- Joins the two rear arms of a fifth wheel head below the kingpin's path, and carries the entry guide behind it.
- Datum: pitch axis on the head's centre line; z up.
- The arms end in upturned ribs whose rear faces lie 129 mm behind the axis. They run from 48 to 197 mm either side of centre and from z −2 to z 45.
- The kingpin passes through on its way in. Its shoulder is 73 mm wide, its lower flange 71.4 mm, and its foot is at z −33.
- The entry guide's floor meets this part at the lower edge of the kingpin's path; its cheeks stand either side.
- When the trailer pulls with 25 kN, the jaw presses the arms rearward and apart, sideways with at least 8 kN each.
- Bolt heads on the hitch's base lie 103 mm below the axis.
- One per hitch, 1,500 a year; outdoors, with salt.

The kingpin needs a free path and the arms need a tie, so the wall is a U that passes under the path. The opening is 82 mm wide, 4.5 mm more than the shoulder on each side, and its sill lies at z −35, 2 mm below the kingpin's foot.

Under the opening the sill is 26 mm deep. The sides reach 160 mm out and up to z 28, which gives a long overlap on the arms' ribs for welding. The lower corners slope up toward the outside, where there is nothing to tie.

I cut it from 8 mm S355 by laser and leave it flat. It is welded to the arms and powder coated with the head.

How the spreading force divides between this sill and the arms' own stiffness is not settled by a simple sum, so it is to be proved by a pull test on the whole head.

The part in CadQuery (millimetres):

```python
"""Cross wall, drawn lying flat: y is the brief's z, and z runs rearward from the ribs' rear faces, 129 mm behind the pitch axis."""

import cadquery as cq

CROSS_T, SILL_Z, SILL_H = 8, -35, 26  # thickness and depth
FUNNEL_X = 42

gap = FUNNEL_X - 1
corners = [(62, SILL_Z - SILL_H), (160, -22), (160, 28), (gap, 28), (gap, SILL_Z)]
corners += [(-x, y) for x, y in reversed(corners)]

wall = (
    cq.Workplane("XY")
    .polyline(corners)
    .close()
    .extrude(CROSS_T)
)

# outer ends and the tops beside the gap
wall = wall.edges("|Z").edges(">Y or <X or >X").fillet(3)
# bottom of the sill
wall = wall.edges("|Z").edges("<Y").fillet(20)
# inner corners of the gap
wall = (
    wall.edges("|Z")
    .edges(cq.selectors.BoxSelector((-gap - 1, SILL_Z - 1, -1), (gap + 1, SILL_Z + 1, CROSS_T + 1)))
    .fillet(8)
)

result = wall
```
